A micro hobby servo needs a see-through base that closes its body, keeps the motor in and holds the lead against a tug. Measured from the output axis at the rim (x across, y toward the lead, z up), the body above is 12.19 x 22.89 mm with 1.2 mm holes at (4.7, -15.4) and (-4.7, 4.7); the 10 mm motor, flattened to 8 mm along y, on x 0 and y -11.45, reaches down to z -2.25 and its 4 mm rear boss to z -3.25; a board 9 mm wide, its corners cut off by 1.7 mm at the motor's end and 1 mm at the lead's, lies between z -3.05 and -2.25, from y -15.2 to 3.6, and its solder points reach z -3.55; two labels, 17.6 mm long and 0.05 mm thick, are glued across the joint on the long sides, centred on y -5.35 and down to z -3.0; and three 1.2 mm wires leave side by side at the +y end. Screws of 1 mm with 2 mm heads, 0.8 mm high, enter from below at (-4.7, -15.4) and (4.7, 4.7) and must seat at z -4.2, the base may reach z -5.2, the whole must pass a 12.2 x 23.0 mm cut-out, and the yearly need is 2,000,000.

The solder points and the screw seats set the depth: a tray 5.2 mm high with a 1 mm floor leaves 0.65 mm under the solder. It is injection moulded in transparent ABS, drafted 0.5° so that it narrows from the rim down and stays inside the cut-out.

Two corners are notched so that the screw heads sit inside the outline, each against a solid corner 4.2 mm high. On the other diagonal, two 1.16 mm pegs locate the tray in the body's holes. A ring 0.8 mm high stands 0.15 mm under the motor's boss. It catches the motor if it slides, without pressing on it.

The lead passes through a notch 3.7 mm wide and 1.2 mm deep. A ridge 0.25 mm high across the notch squeezes the insulation by 21%, to hold a tug there and not at the solder; that grip is to be tested.

CAD program (CadQuery, mm):

```python
"""Bottom cover. The origin is on the output axis at the tray's underside, so the rim, from which the brief measures, is at z = 5.2."""

from math import radians, tan
import cadquery as cq

DRAFT = 0.5
SLOPE = tan(radians(DRAFT))
WALL, FLOOR = 1.05, 1  # thick enough to fill beside the corner holes
WIDTH, LENGTH = 12, 22.7
CORNER_R, EDGE_R = 0.5, 0.3
MID_Y = (WIDTH - LENGTH) / 2
END_Y = WIDTH / 2
SEAM_Z = 5.2
DECK_Z = 16  # top of the deck in the body above, under which the motor hangs; the body widens from there down to the rim
UNDER_DECK_Z = DECK_Z - WALL
PANEL_DEPTH = 0.1
MARK_D = 2.5
LEAD_IN = 0.3
SEAT_PLAY = 0.1
STACK_PLAY = 0.15
RUNNING_PLAY = 0.04
CORNER_INSET, COLUMN_R, CORNER_HOLE_D = 1.3, 1.5, 1.2
CORNER_X, CORNER_Y = WIDTH / 2 - CORNER_INSET, LENGTH / 2 - CORNER_INSET
SCREW_AT = [(side * CORNER_X, MID_Y + side * CORNER_Y) for side in (-1, 1)]
PEG_AT = [(-x, y) for x, y in SCREW_AT]
PEG_D, PEG_H = CORNER_HOLE_D - RUNNING_PLAY, 1.2
HEAD_SEAT_Z, HEAD_ROOM_R = 1, 1.15
MOTOR_TO_PIN, PIN_TO_OUTPUT = 5.55, 5.9  # along y, from the motor's axis to the gear pin in the body above, and on to the output axis
PIN_Y = -PIN_TO_OUTPUT
MOTOR_Y = PIN_Y - MOTOR_TO_PIN
MOTOR_D = 10
MOTOR_L = 12
REAR_BOSS_H = 1
MOTOR_POST_D = 3.6
MOTOR_POST_BORE = 1.6
LABEL_BED_L, LABEL_BED_DEPTH = 18, 0.08  # sunk, so that the body passes a 12.2 cut-out
WIRE_D = 1.2
NOTCH_W = 3 * WIRE_D + SEAT_PLAY
GRIP_W, GRIP_H = 0.8, 0.25
ON_FLOOR = (True, True, False)


def level(z, y=0):
    return cq.Workplane("XY", origin=(0, y, z))


def block(height, inset=0.0, length=LENGTH):
    """The case's outline at the rim, or that of a room inset from it, drawn downward with draft."""
    grow = (DECK_Z - SEAM_Z) * SLOPE - inset
    outline = cq.Sketch().rect(WIDTH + 2 * grow, length + 2 * grow).vertices().fillet(CORNER_R)
    rim = cq.Plane(origin=(0, MID_Y, SEAM_Z), xDir=(1, 0, 0), normal=(0, 0, -1))
    return cq.Workplane(rim).placeSketch(outline).extrude(height, taper=DRAFT)


def drafted_round(r, height, at, way=1):
    """A round column or bore that narrows from radius r, upward if way is 1, downward if -1."""
    return cq.Solid.makeCone(r, r - height * SLOPE, height, cq.Vector(*at), cq.Vector(0, 0, way))


def label_beds():
    """What is taken off both long sides for the labels. The beds run out, so that the mould draws."""
    return (
        level(0, MID_Y)
        .box(2 * WIDTH, LABEL_BED_L, SEAM_Z, centered=ON_FLOOR)
        .cut(block(SEAM_Z, LABEL_BED_DEPTH))
    )


def lower_room():
    """A room below the deck, with columns at the lead's end and the motor's cradle at the other."""
    height = SEAM_Z - FLOOR
    cradle = block(height, length=LENGTH - 2 * WALL).intersect(
        cq.Workplane(
            obj=drafted_round((MOTOR_D + RUNNING_PLAY) / 2 + height * SLOPE, height, (0, MOTOR_Y, SEAM_Z), -1)
        )
    )
    # The long walls keep their thickness behind the label beds
    room = (
        block(height, WALL + LABEL_BED_DEPTH, LENGTH + 2 * LABEL_BED_DEPTH)
        .faces("<Z")
        .edges()
        .fillet(EDGE_R)
        .cut(level(FLOOR, MOTOR_Y - MOTOR_D).box(WIDTH, 2 * MOTOR_D, height, centered=ON_FLOOR))
        .union(cradle)
    )
    for x, y in (SCREW_AT[1], PEG_AT[1]):
        room = room.cut(cq.Workplane(obj=drafted_round(COLUMN_R, height, (x, y, FLOOR))))
    return room


def bottom_cover_skin():
    """The outside of the bottom cover: a tray with label beds, two corner notches for the screw heads, and a round mark in its base."""
    notches = (
        level(0)
        .pushPoints([(x + side * HEAD_ROOM_R, y + side * HEAD_ROOM_R) for side, (x, y) in zip((-1, 1), SCREW_AT)])
        .box(4 * HEAD_ROOM_R, 4 * HEAD_ROOM_R, HEAD_SEAT_Z, centered=ON_FLOOR)
        .edges("|Z")
        .fillet(HEAD_ROOM_R)
    )
    return (
        block(SEAM_Z)
        .faces("<Z")
        .edges()
        .fillet(EDGE_R)
        .cut(notches)
        .cut(label_beds())
        .cut(level(0, MID_Y).circle(MARK_D / 2).extrude(PANEL_DEPTH))
    )


room = lower_room().cut(level(FLOOR).pushPoints(SCREW_AT).circle(HEAD_ROOM_R + WALL).extrude(HEAD_SEAT_Z))
pegs = level(SEAM_Z).pushPoints(PEG_AT).circle(PEG_D / 2).extrude(PEG_H).faces(">Z").edges().chamfer(LEAD_IN)
cover = (
    bottom_cover_skin()
    .cut(room)
    .cut(level(HEAD_SEAT_Z).pushPoints(SCREW_AT).circle(CORNER_HOLE_D / 2).extrude(SEAM_Z))
    .union(pegs)
)

# A ring keeps the motor from sliding out of the body above
cover = cover.union(
    level(FLOOR, MOTOR_Y)
    .circle(MOTOR_POST_D / 2)
    .circle(MOTOR_POST_BORE / 2)
    .extrude(UNDER_DECK_Z - MOTOR_L - REAR_BOSS_H - STACK_PLAY - FLOOR)
)

# In the lead's notch a ridge pinches the insulation against the body above
cover = cover.cut(level(SEAM_Z - WIRE_D, END_Y).box(NOTCH_W, 3 * WALL, WIRE_D, centered=ON_FLOOR))
grip_top_w = GRIP_W - 2 * GRIP_H / tan(radians(60))
grip = (
    cq.Workplane("YZ", origin=(0, END_Y + (DECK_Z - SEAM_Z) * SLOPE - WALL / 2, SEAM_Z - WIRE_D))
    .polyline([(-GRIP_W / 2, 0), (GRIP_W / 2, 0), (grip_top_w / 2, GRIP_H), (-grip_top_w / 2, GRIP_H)])
    .close()
    .extrude(NOTCH_W / 2, both=True)
)

result = cover.union(grip)
```
